- Place: the small gear of a servo's first compound gear; it runs on a fixed, hardened 2.5 mm pin and carries a wheel.
- Datum: the face of the bush on which it stands, z upward.
- Wheel it carries: hardened, z 0 to 1, its hole toothed to this pinion's form and 3.98 mm across, countersunk on top.
- Wheel it drives: 48 teeth, module 0.3, shift -0.7, 20 degrees, z 1.3 to 2.6, at 9 mm centres; ratio 4:1.
- Above: another gear's face at z 2.9, with a 0.1 mm shim under it; some end play must remain.
- Duty: 102 mN m at most, at stall; 5,330 rpm unloaded; greased.
- The shop cannot grind bores under 3 mm.
- 1,500 a year.

The hard part is the wall round the pin. Twelve teeth of module 0.3 have a pitch radius of only 1.8 mm. Unshifted, their roots would leave 0.16 mm over the bore. The shift of +0.7 that the driven wheel calls for raises this to 0.37 mm.

The teeth take up to 0.102 / 0.0018 = 57 N at stall and turn fast, so the pinion is 16MnCr5: turned, reamed, hobbed and case-hardened. The bore is too small to grind. It is reamed to 2.53 mm before hardening, with 0.03 mm of play on the pin.

The lowest 1 mm is turned down to 4.0 mm and left soft, so that the hard wheel bites into it like a knurl. Pressing closes such a thin ring by an estimated 0.025 mm, so the bore is 2.57 mm over that length.

At 2.75 mm long it leaves 0.05 mm under the shim.

CAD program (build123d, mm):

```python
"""First pinion."""

import math
from typing import NamedTuple
from build123d import *

MOUTH = 0.2
EDGE = 0.1


class Gear(NamedTuple):
    module: float
    teeth: int
    shift: float
    thinning: float = 0.02  # its half of the mesh's backlash

    @property
    def pitch_r(self):
        return self.module * self.teeth / 2

    @property
    def tip_r(self):
        return self.pitch_r + self.module * (1 + self.shift - TOPPING * max(self.shift, 0))

    @property
    def root_r(self):
        return self.pitch_r - self.module * (1.25 - self.shift)

    @property
    def form_r(self):
        """Where the involute ends and the rounded root begins."""
        return max(self.pitch_r * math.cos(math.radians(PRESSURE_ANGLE)), self.root_r + 0.4 * self.module)

    @property
    def stub_r(self):
        """A pinion's end is turned down to this where it is pressed into its wheel."""
        return round(self.pitch_r + 0.8 * self.module, 1)


PRESSURE_ANGLE, TOPPING = 20, 0.2  # a pinion's tips are cut back by this share of its shift
FIRST_PINION = Gear(0.3, 12, 0.7)
CENTRE_PIN_D = 2.5
RUN_PLAY = 0.03  # of a pinion on its pin; the bore is reamed before hardening, not honed after
FIRST_RELIEF = 0.04
FIRST_FACE = 1
FIRST_PINION_L = 2.75
UP = (Align.CENTER, Align.CENTER, Align.MIN)
DOWN = (Align.CENTER, Align.CENTER, Align.MAX)


def level(z, x=0):
    return Plane(origin=(x, 0, z))


def polar(r, angle):
    return Vector(r * math.cos(angle), r * math.sin(angle))


def lead_in(diameter, size=MOUTH):
    """The chamfer at the mouth of a bore that goes down from the origin."""
    with BuildPart(mode=Mode.PRIVATE) as cone:
        Cone(diameter / 2, diameter / 2 + size, size, align=DOWN)
    return cone.part


def half_tooth(gear, r, thinning):
    """Half the angle that an involute tooth takes up at this radius."""
    alpha = math.radians(PRESSURE_ANGLE)
    beta = math.acos(min(1, gear.pitch_r * math.cos(alpha) / r))
    at_pitch = (math.pi / 2 + 2 * gear.shift * math.tan(alpha) - thinning / gear.module) / gear.teeth
    return at_pitch + (math.tan(alpha) - alpha) - (math.tan(beta) - beta)


def teeth(gear, tip_r=None, root_r=None, tight=0):
    """A spur gear's outline, one tooth on +x."""
    thinning = gear.thinning + tight
    radii = [gear.form_r + ((tip_r or gear.tip_r) - gear.form_r) * t for t in (0, 0.5, 1)]
    pitch, edges = 2 * math.pi / gear.teeth, []
    flank = lambda k, side: [polar(r, k * pitch + side * half_tooth(gear, r, thinning)) for r in radii]
    for k in range(gear.teeth):
        rising, falling = flank(k, -1), flank(k, 1)[::-1]
        edges += [Edge.make_three_point_arc(*rising),
                  Edge.make_three_point_arc(rising[-1], polar(radii[-1], k * pitch), falling[0]),
                  Edge.make_three_point_arc(*falling),
                  Edge.make_three_point_arc(falling[-1], polar(root_r or gear.root_r, (k + 0.5) * pitch), flank(k + 1, -1)[0])]
    return Face(Wire(edges))


gear = FIRST_PINION
length = FIRST_PINION_L
stub = FIRST_FACE
pin = CENTRE_PIN_D
relief = FIRST_RELIEF

with BuildPart() as part:
    extrude(teeth(gear), length)
    with BuildSketch(Plane.XZ):
        Polygon((gear.stub_r - EDGE, 0), (gear.tip_r + 1, 0), (gear.tip_r + 1, stub), (gear.stub_r, stub), (gear.stub_r, EDGE), align=None)
    revolve(axis=Axis.Z, mode=Mode.SUBTRACT)
    Hole((pin + RUN_PLAY) / 2)
    if relief:
        Cylinder((pin + RUN_PLAY + relief) / 2, stub, align=UP, mode=Mode.SUBTRACT)
    for end, wider in ((-Plane.XY, relief), (level(length), 0)):
        with Locations(end):
            add(lead_in(pin + RUN_PLAY + wider, EDGE), mode=Mode.SUBTRACT)

result = part.part
```
